A steered wheel swings slightly out of its vehicle's side. A bar across the wheel opening must carry a contact-sensing rubber edge there.

Datum: middle of the opening, on the side panel's outer face.

- The opening is 620 wide. The panel has M8 threads at ±384 and ±411, all at the bar's mid-height.
- Wheel and steering gear sweep up to 42 mm outside the panel, between −310 and +310. Nothing may touch them, even when someone pushes the bar inward with 300 N at its middle.
- The rubber edge is 620 long, 48 high and 30 deep, held by M4 screws at −270, 0 and +270.
- The bar comes off for every tyre change.
- Mud, spray and stones.
- 120 a year.

I bend a flat strip into a hat: feet on the panel, a straight middle standing 46 mm off it. That leaves 4 mm beyond the 42 mm sweep, so stiffness decides the thickness. Treated as a bar clamped at the inner screws, 768 apart, an 8 × 48 section bends about 1.6 mm under 300 N. A 6 mm strip would bend 3.9 and use up nearly all of the gap. Two screws in each foot, 27 apart, provide the clamping; one alone would let the foot turn.

The middle is flat over the 620 mm of the rubber edge and exactly as high, 48 mm, so the edge is backed everywhere. It has three M4 threads. The ends slope at 45°, so that the bar does not catch on things it passes.

S235 is laser-cut and bent, then drilled and tapped. Paint protects it, and four screws release it.

The part in CadQuery (millimetres):

```python
"""Arch guard. It bridges a wheel arch, and carries a safety edge."""

import math

import cadquery as cq

ARCH_GUARD = (315, 426, 46, 8)
ARCH_SCREW_YS = (-411, -384, 384, 411)
EDGE = (48, 30)
ARCH_EDGE = (620, (-270, 0, 270))
CLEAR = {3: 3.4, 4: 4.5, 5: 5.5, 6: 6.6, 8: 9, 10: 11, 12: 13.5, 16: 17.5, 20: 22}


def holes(places, diameter):
    return cq.Workplane("XY").pushPoints(places).circle(diameter / 2).extrude(2 * out)


def arch_section(half, thickness):
    """A hat that stands off from the side panel, round the sweep of wheel and steering gear."""
    flat, _, out, _ = ARCH_GUARD
    mitre = thickness * math.tan(math.radians(45 / 2))
    skin = [(-half, 0), (-flat - out, 0), (-flat, out), (flat, out), (flat + out, 0), (half, 0)]
    other = [
        (half, thickness),
        (flat + out + mitre, thickness),
        (flat + mitre, out + thickness),
        (-flat - mitre, out + thickness),
        (-flat - out - mitre, thickness),
        (-half, thickness),
    ]
    return cq.Workplane("XZ").polyline(skin + other).close()


_, half, out, thickness = ARCH_GUARD
guard = arch_section(half, thickness).extrude(EDGE[0] / 2, both=True)

# inner bends, then outer bends
guard = (
    guard.edges("|Y")
    .filter(lambda e: abs(e.Center().x) < half - 1 and 1 < e.Center().z < out + 1)
    .fillet(thickness)
)
guard = (
    guard.edges("|Y")
    .filter(lambda e: abs(e.Center().x) < half - 1 and not 1 < e.Center().z < out + 1)
    .fillet(2 * thickness)
)

guard = guard.cut(holes([(y, 0) for y in ARCH_SCREW_YS], CLEAR[8]))
guard = guard.cut(holes([(y, 0) for y in ARCH_EDGE[1]], 4))

result = guard
```
